- The larger gear of a spur stage in a prosthetic hand. It drives a countershaft.
- Datum: a shoulder on the countershaft, z = 0.
- Shaft: a 3.5 mm square from z = 0 to 6.5, corners turned to 4.4 mm across. The wheel is slid on last, by hand, and a bearing's flange at z = 6.6 then keeps it there.
- Pinion: 10 teeth, module 0.5, 20°, profile shift +0.3, axis 15.5 mm away, full teeth from z = 2.5 to 6.5.
- Room: below z = 3, a gear case leaves only 4.1 mm of radius. Above, 13.9 mm of radius is free.
- Torque: 1.24 N m in a hard grip, both ways; 2.1 N m when a clutch slips. About 50 rpm.
- Lithium grease. 500 a year.

At 15.5 mm and module 0.5 the teeth add up to 62, so the wheel has 52, with a shift of −0.3 to suit the pinion. They are 2.8 mm wide, from z = 3.7 to 6.5, and pass the gear case with 0.7 mm to spare.

In a hard grip the teeth carry 1240 / 13 = 95 N. On such small flanks that is about 1350 MPa, too much for tempered steel, so the wheel is case-hardened 16MnCr5.

Below the teeth the room suits a hub 7 mm across and 3.7 mm long. It stands on the shoulder and lengthens the seat from 2.8 to 6.5 mm. With 0.1 mm of play the rim can then rock by about 0.2 mm; on the short seat it would be 0.5 mm.

The square hole is broached to 3.6 mm. That play lets the wheel slide on, and allows for hardening without grinding the hole afterwards. It costs backlash: the wheel can turn by 4.4° in all on the square, which is 1 mm at the rim. The last gears, 6.8 : 1, bring that down to 0.65° at the fingers.

The part in CadQuery (millimetres):

```python
"""Wheel. Here z = 0 is the underside of the teeth, 3.7 mm above the shoulder."""

import math
import cadquery as cq


def polar(r, angle):
    return r * math.cos(math.radians(angle)), r * math.sin(math.radians(angle))


LEAD = 0.3
PLAY = 0.1
MODULE = 0.5
BACKLASH = 0.04
SHIFT = 0.3
WHEEL_Z = 52
WHEEL_SQUARE = 3.5
WHEEL_CORNER = 0.5
WHEEL_W = 2.8
WHEEL_HUB_D = 7
WHEEL_HUB_L = 3.7
WHEEL_HOLE = WHEEL_SQUARE + PLAY  # the wheel slips onto its square; the hole is hardened as broached


def teeth(module, count, shift=0, tip=1, root=1.25, backlash=BACKLASH):
    """The outline of a wheel of 20 degree involute teeth, one of them on +x."""
    pitch, alpha = module * count / 2, math.radians(20)
    base, top, foot = pitch * math.cos(alpha), pitch + module * (tip + shift), pitch - module * (root - shift)
    involute = lambda a: math.tan(a) - a
    thick = (module * (math.pi / 2 + 2 * shift * math.tan(alpha)) - backlash) / (2 * pitch) + involute(alpha)
    half = lambda r: math.degrees(thick - involute(math.acos(base / r)))
    flank = (foot + top) / 2
    sketch = cq.Workplane("XY").moveTo(*polar(foot, -half(foot)))
    for middle in (360 * k / count for k in range(count)):
        sketch = (
            sketch
            .threePointArc(polar(flank, middle - half(flank)), polar(top, middle - half(top)))
            .threePointArc(polar(top, middle), polar(top, middle + half(top)))
            .threePointArc(polar(flank, middle + half(flank)), polar(foot, middle + half(foot)))
            .threePointArc(polar(foot, middle + 180 / count), polar(foot, middle + 360 / count - half(foot)))
        )
    return sketch.close()


WHEEL_TIP = MODULE * (WHEEL_Z + 2 - 2 * SHIFT)

bore_r, hub_r, tip_r = WHEEL_SQUARE / 2, WHEEL_HUB_D / 2, WHEEL_TIP / 2
wheel = (
    cq.Workplane("XZ")
    .moveTo(bore_r + LEAD, -WHEEL_HUB_L)
    .lineTo(hub_r - 0.2, -WHEEL_HUB_L)
    .lineTo(hub_r, -WHEEL_HUB_L + 0.2)
    .lineTo(hub_r, -0.5)
    .tangentArcPoint((hub_r + 0.5, 0), relative=False)
    .lineTo(tip_r, 0)
    .lineTo(tip_r, WHEEL_W)
    .lineTo(bore_r, WHEEL_W)
    .lineTo(bore_r, -WHEEL_HUB_L + LEAD)
    .close()
    .revolve(360, (0, 0, 0), (0, 1, 0))
)

gaps = (
    cq.Workplane("XY")
    .circle(WHEEL_TIP)
    .extrude(WHEEL_W)
    .cut(teeth(MODULE, WHEEL_Z, -SHIFT, tip=1.1).extrude(WHEEL_W))
)

square = (
    cq.Workplane("XY")
    .rect(WHEEL_HOLE, WHEEL_HOLE)
    .extrude(WHEEL_HUB_L, both=True)
    .edges("|Z")
    .fillet(WHEEL_CORNER)
)

result = wheel.cut(gaps).cut(square)
```
